- The part spins two swinging buckets at 3,000 rpm, about a vertical axis.
- Datum: the spin axis; z 0 at the height of the bucket pivots; y through the buckets.
- Pivot pins: four, 14 mm spigots along x, at y ±70. An 18 mm collar on each bears on a face at x ±86. M5 screws and 18 mm washers pull them in from outside.
- Each pin bears 3.25 kN outward along y, at x ±78.
- Hub from above: 29.97 mm across, lower face at z 11. Two 3 mm dowels project 6 below it at y ±11. An M5 screw, 40 long, comes from below with a 2 mm washer and enters the shaft, whose end is at z 15.8.
- Torque: 1.27 N m.
- Buckets sweep to y ±24, and to ±19 beyond x ±74. Below z -16 they reach y ±17, when an unevenly filled plate tips them back by up to 12 degrees.
- Chamber wall at radius 149.
- Ethanol and spills. 200 a year.

Pins in two facing rows with free space between them lead to an H: two arms joined by a crossbar. It is milled from 7075 plate and hard anodised against spills, then balanced.

The arms are 18 mm wide and 30 mm high. For the buckets' pull, the weakest section is at a pin seat, where 16 mm of height remains. The pull acts 17 mm inside the arm's middle: 3,250 x 17 / (16 x 18² / 6) + 3,250 / 288 = 75 MPa, against a yield of about 460 in 30 mm plate. That leaves room for local peaks and the arms' own pull.

Each pair of seats is drilled in one pass through both arms, so the pins line up. The crossbar is 20 mm wide and grows to 40 mm at the centre, round the hub's recess. That 30 mm recess, 4 mm deep, centres the rotor; the dowel holes are 3.2 mm, so the dowels only drive. Pockets 15 mm deep lighten arms and crossbar, and the arm roots have 10 mm fillets.

The part in OpenSCAD (millimetres):

```openscad
// Rotor. z counts from the machine's underside: the bucket pivots, z 0 in the brief, lie at PIVOT_Z = 118.2.

$fn = 96;
eps = 0.01;

SIDES = [1, -1];
NEST_Z = 88.2;
SWING_R = 70;
DROP = 30;
PIVOT_Z = NEST_Z + DROP;
JOURNAL = 14;
ARM_X = 86;
ARM_T = 18;
ROTOR_H = 30;
HUB_D = 30;
HUB_SEAT = 4;
DOWEL_R = 11;
ROTOR_TOP = PIVOT_Z + ROTOR_H / 2;
CLEARANCE = 5.5;  // M5

inner = ARM_X;
outer = ARM_X + ARM_T;
end = SWING_R + 17;
low = ROTOR_TOP - ROTOR_H;

// Corners as [x, y, corner radius].
quarter = [[10, 20, 16], [26, 10, 20], [inner, 10, 10], [inner, end, 2], [outer, end, 3]];
right_half = concat(quarter, [for (i = [len(quarter) - 1 : -1 : 0])
    [quarter[i][0], -quarter[i][1], quarter[i][2]]]);

// An outline from its right half.
function whole(half) = concat(half, [for (i = [len(half) - 1 : -1 : 0])
    [-half[i][0], half[i][1], half[i][2]]]);

function about(middle, size) = [middle - size / 2, middle + size / 2];

function xy(p) = [p[0], p[1]];
function unit(v) = v / norm(v);

// The arc of radius r that rounds corner p between its neighbours a and b.
function arc(a, p, b, r) =
    let (
        u = unit(a - p),
        v = unit(b - p),
        half = acos(u * v) / 2,
        centre = p + unit(u + v) * r / sin(half),
        start = p + u * r / tan(half) - centre,
        from = atan2(start[1], start[0]),
        sweep = (180 - 2 * half) * sign(cross(p - a, b - p)),
        n = ceil($fn * abs(sweep) / 360)
    )
    [for (i = [0 : n]) centre + r * [cos(from + sweep * i / n), sin(from + sweep * i / n)]];

// A face through [x, y, corner radius].
module outline(points) {
    n = len(points);
    polygon([for (i = [0 : n - 1])
        each arc(xy(points[(i + n - 1) % n]), xy(points[i]), xy(points[(i + 1) % n]), points[i][2])]);
}

module pocket(u, v, r) {
    translate([u[0] + r, v[0] + r, PIVOT_Z])
        linear_extrude(ROTOR_TOP - PIVOT_Z + eps)
            offset(r = r)
                square([u[1] - u[0] - 2 * r, v[1] - v[0] - 2 * r]);
}

difference() {
    translate([0, 0, low])
        linear_extrude(ROTOR_H)
            outline(whole(right_half));

    // lightening pockets
    for (a = [0, 180])
        rotate([0, 0, a]) {
            pocket(about((inner + outer) / 2, 8.5), [-54, 54], 4.1);
            pocket([24, 86], about(0, 8.5), 4.1);
        }

    translate([0, 0, ROTOR_TOP - HUB_SEAT])
        cylinder(d = HUB_D, h = HUB_SEAT + eps);
    translate([0, 0, low - eps])
        cylinder(d = CLEARANCE, h = ROTOR_H + 2 * eps);

    // the hub's spigot alone centres it; the dowels only drive
    for (s = SIDES)
        translate([0, s * DOWEL_R, ROTOR_TOP - HUB_SEAT - 7])
            cylinder(d = 3.2, h = 7 + eps);

    for (s = SIDES)
        translate([-outer - eps, s * SWING_R, PIVOT_Z])
            rotate([0, 90, 0])
                cylinder(d = JOURNAL, h = 2 * outer + 2 * eps);
}
```
